Each lock in a plastic duct coupler needs two identical pins: one as the pivot of a lever, one to hang a spring on.

- The housing is 32 mm long, with a 4 mm cheek at each end and 24 mm between them. Holes of 2.6 mm run through both cheeks.
- The lever has 2.7 mm holes in two 3 mm side plates, one beside each cheek, and must turn freely through 40°.
- The spring is 10 mm wide, sits midway and presses with up to 17 N.
- At the joint's worst pull, the lever loads its pin crosswise with about 50 N beside each cheek.
- Access for fitting is from one end only. The pin must not work loose, nor stand out at the far end.
- It must be possible to push it out for repair.
- Indoor use, 0 to 60 °C.
- 480,000 a year.

At 480,000 a year the pin should come from wire in one blow, so it is cold headed in C10C steel, knurled and blackened.

The shank is 2.5 mm, which runs free in the lever's 2.7 mm holes. Under the spring, taken as a point load at mid-span, it sees 17 x 24 / 4 = 102 N·mm, or about 66 MPa. The lever's 50 N acts about 1.8 mm from a cheek and gives about 60 MPa. Both are low for steel.

Only the first 3.5 mm under the head is knurled, to 2.68 mm, so it bites in the near cheek's 2.6 mm hole and leaves the lever free. The 4.5 mm head seats on the outside of that cheek, so driving the pin can't squeeze the lever.

The shank is 31.5 mm long and ends 0.5 mm inside the far face. A punch can reach it there to push it out. The pointed end finds the far hole.

The model, in OpenSCAD:

```openscad
// Rivet. Driven in from one end of the housing until its head seats on the near cheek, where its knurl bites; it can be pushed out from the far end.

$fn = 96;

COUPLER_LONG = 32;
RIB_THICK = 4;
PIN_D = 2.5;
// drive rivet
HEAD_D = 4.5;
HEAD_HIGH = 0.8;
KNURL_D = 2.68;
KNURL_LONG = 3.5;
POINT = 0.5;

// [radius, z] round a rivet, from the middle of its head to the middle of its point.
function rivet_outline() =
    let (rim = HEAD_D / 2, bevel = HEAD_HIGH / 2, end = POINT - COUPLER_LONG)
    [
        [0, HEAD_HIGH],
        [rim - bevel, HEAD_HIGH],
        [rim, bevel],
        [rim, 0],
        [KNURL_D / 2, 0],
        [KNURL_D / 2, -KNURL_LONG],
        [PIN_D / 2, -RIB_THICK],
        [PIN_D / 2, end + 2 * POINT],
        [PIN_D / 2 - POINT, end],
        [0, end]
    ];

module pin() {
    rotate_extrude()
        polygon(rivet_outline());
}

pin();
```
